A robot stands on a round steel pedestal 290 mm high. This piece closes the pedestal's top and carries the robot's base. Positions are from the pedestal's centre.

- The base has four feet on the diagonals, with soles from 366 to 436 mm out. Each foot takes two M24 screws on an 800 mm circle, 7.5° either side of its diagonal.
- Two locating pins with 12 mm shanks stand on the same circle, at 135° and 315°.
- The seating must be flat within 0.3 mm.
- Below is a steel drum, 1,050 mm outside with a 10 mm wall, and four upright ribs that reach 130 mm inward on the diagonals. This piece must stay joined to them for good.
- A bracket for the air unit stands 498 mm out at 13°, on two M6 screws 40 mm apart.
- Loads: 30 kN m tilting, 8 kN m turning.
- 1,000 a year.

The flatness decides the sequence. Welding to the drum pulls any plate out of true, so the ring is plasma cut from 30 mm S235, welded, and only then faced to 28 mm and drilled.

The tilting moment puts at most 2 × 30 / (8 × 0.4) = 18.8 kN on one M24 screw. The threads are cut straight into the plate, and 28 mm gives them 1.2 diameters of engagement, so no nuts are needed inside the closed drum.

The outside is 1,058 mm, which leaves a 4 mm ledge round the drum for the fillet weld. The 600 mm bore stays 66 mm inside the soles and takes out 62 kg that would carry nothing. The pin holes are blind, because ribs stand right under both, from 515 − 130 = 385 mm out: with holes reamed through, the drill's point would go 4 mm below the plate, into the ribs' top edges and their welds. They are drilled 19 mm and reamed 18 mm deep, which is enough for the pins' 15 mm shanks, and the drill's point stops 7 mm above the underside. The two M6 threads for the bracket are blind, 12 mm deep.

The model, in CadQuery:

```python
"""Top plate."""

import math
import cadquery as cq


def polar(radius, angle, centre=(0, 0)):
    return centre[0] + radius * math.cos(math.radians(angle)), centre[1] + radius * math.sin(math.radians(angle))


PITCH = {3: 0.5, 4: 0.7, 5: 0.8, 6: 1, 8: 1.25, 10: 1.5, 12: 1.75, 16: 2, 20: 2.5, 24: 3}
TAP_DRILL = {3: 2.5, 4: 3.3, 5: 4.2, 6: 5, 8: 6.8, 10: 8.5, 12: 10.2, 16: 14, 20: 17.5, 24: 21}
TOP_D = 1058
TOP_BORE = 600
TOP_T = 28
RIB_ANGLES = (45, 135, 225, 315)
FOOT_R = 400
FOOT_BOLTS = [polar(FOOT_R, a + b) for a in RIB_ANGLES for b in (-7.5, 7.5)]
GUIDE_ANGLES = (135, 315)
GUIDE_SHANK = 12
GUIDE_PINS = [polar(FOOT_R, a) for a in GUIDE_ANGLES]
AIR_AT, AIR_ANGLE = 470, 13
AIR_FEET = [(28, -20), (28, 20)]
TOP_CUTS = {
    "foot threads": (FOOT_BOLTS, 24, TOP_T + 7, "tap"),
    "guide pin holes": (GUIDE_PINS, GUIDE_SHANK, 18, "ream"),  # blind, as ribs are welded on right below
    "air bracket threads": ([polar(b, AIR_ANGLE + 90, polar(AIR_AT + a, AIR_ANGLE)) for a, b in AIR_FEET], 6, 12, "tap"),
}


def cut_profile(d, depth, kind):
    """What a cutter takes away, as (radius, height over the face)."""
    r = d / 2
    drill, drill_depth = pilot_hole(d, depth, kind)
    point = drill / 2 * math.tan(math.radians(20))
    return [(0, 0), (r, 0), (r, -depth), (drill / 2, -depth), (drill / 2, -drill_depth), (0, -drill_depth - point)]


def pilot_hole(d, depth, kind):
    """The drill that opens a hole, and its depth at full diameter."""
    if kind == "tap":
        return TAP_DRILL[d], depth + 2 * PITCH[d]
    return d - 0.2, depth + 1


result = cq.Workplane("XY").circle(TOP_D / 2).circle(TOP_BORE / 2).extrude(TOP_T)

for points, d, depth, kind in TOP_CUTS.values():
    tool = cq.Workplane("XZ").polyline(cut_profile(d, depth, kind)).close().revolve(360, (0, 0), (0, 1))
    for x, y in points:
        result = result.cut(tool.translate((x, y, TOP_T)))
```
